In a plug assembly machine a blade slides small plastic lids, 3 mm high, on to insulators in a track. This part roofs the blade's guideway and keeps the loose lids down until a punch seats them. x runs along the track, y back from its front edge, z up from the deck.
- Guideway frame: x -144 to -86, top face at z 53, M3 threads at x -130 and -92, y 59.5 and 77.
- Lids on the insulators: tops at z 52.3, y 49.5 to 56; they come free if they rise 1 mm.
- A strip in front ends at y 49.
- First punch: x -20, 14 mm diameter. Its frame starts at x -45, with its underside at z 57.
- The blade's rod end comes forward to y 87.
- An M3 sensor looks down at x -104, y 67.
- A knock of 5 N must not free a lid.
- 30 a year.

One flat plate can do both jobs, since the frame's top is only 0.7 mm above the lids. That is less than the 1 mm that frees them. It is laser cut from 3 mm S235, which leaves 1 mm under the punch's frame, and nickel plated.

The main area covers the frame from x -144 to -86. It starts at y 49.5, half a millimetre behind the strip, and stops at y 82, 5 mm short of the rod end. Four 3.4 mm holes meet the frame's threads, and an M3 thread holds the sensor.

A finger 8 mm wide runs on to x -30, which leaves 3 mm to the punch. It overhangs the frame by 56 mm. Counted from the nearest screw, 62 mm away, 5 N at its tip bends it 5 x 62³ / (3 x 206,000 x 18) = 0.11 mm, so the lids stay caught.

The part in build123d (millimetres):

```python
"""Separator cap."""

from functools import cache
from build123d import *

CLEAR = {3: 3.4, 4: 4.5, 5: 5.5, 6: 6.6, 8: 9, 10: 11, 12: 13}  # clearance holes
TAIL_L = 6.5
STEP = 21
FIRST = -125
INSERT_X, LID_X, SEAT_X, PRESS_X, SHELL_X, STAKE_X, GAUGE_X = (FIRST + STEP * k for k in (0, 1, 5, 12, 16, 17, 20))
TRACK_STEP = -144
TAIL_Y = 56
LID_Y = 67
CAP_T = 3
LID_FRAME_X = (TRACK_STEP, -86)
LID_ROOF = TAIL_Y - TAIL_L
LID_CAP_BACK = 82
LID_FINGER = (SEAT_X - 10, 8)
LID_CAP_SCREWS = [(x, y) for x in (-130, -92) for y in (59.5, 77)]
UP = (0, 0, 1)
ON_BASE = (Align.CENTER, Align.CENTER, Align.MIN)


def block(x, y, z, mode=Mode.ADD):
    """A box between two x, two y and two z."""
    with Locations((min(x), min(y), min(z))):
        Box(abs(x[1] - x[0]), abs(y[1] - y[0]), abs(z[1] - z[0]), align=Align.MIN, mode=mode)


def boss(points, way, d, length, mode=Mode.ADD):
    with Locations(*[Plane(p, z_dir=way) for p in points]):
        Cylinder(d / 2, length, align=ON_BASE, mode=mode)


def drill(points, way, d, depth):
    boss(points, way, d, depth, Mode.SUBTRACT)


@cache
def make_separator_cap():
    """Its finger keeps the loose lids down as far as the first punch. Here z = 0 is the plate's underside, 53 above the deck."""
    with BuildPart() as p:
        block(LID_FRAME_X, (LID_ROOF, LID_CAP_BACK), (0, CAP_T))
        block((LID_FRAME_X[1], LID_FINGER[0]), (LID_ROOF, LID_ROOF + LID_FINGER[1]), (0, CAP_T))
        drill(LID_CAP_SCREWS, UP, CLEAR[3], CAP_T)
        drill([(LID_X, LID_Y)], UP, 3, CAP_T)
    return p.part


result = make_separator_cap()
```
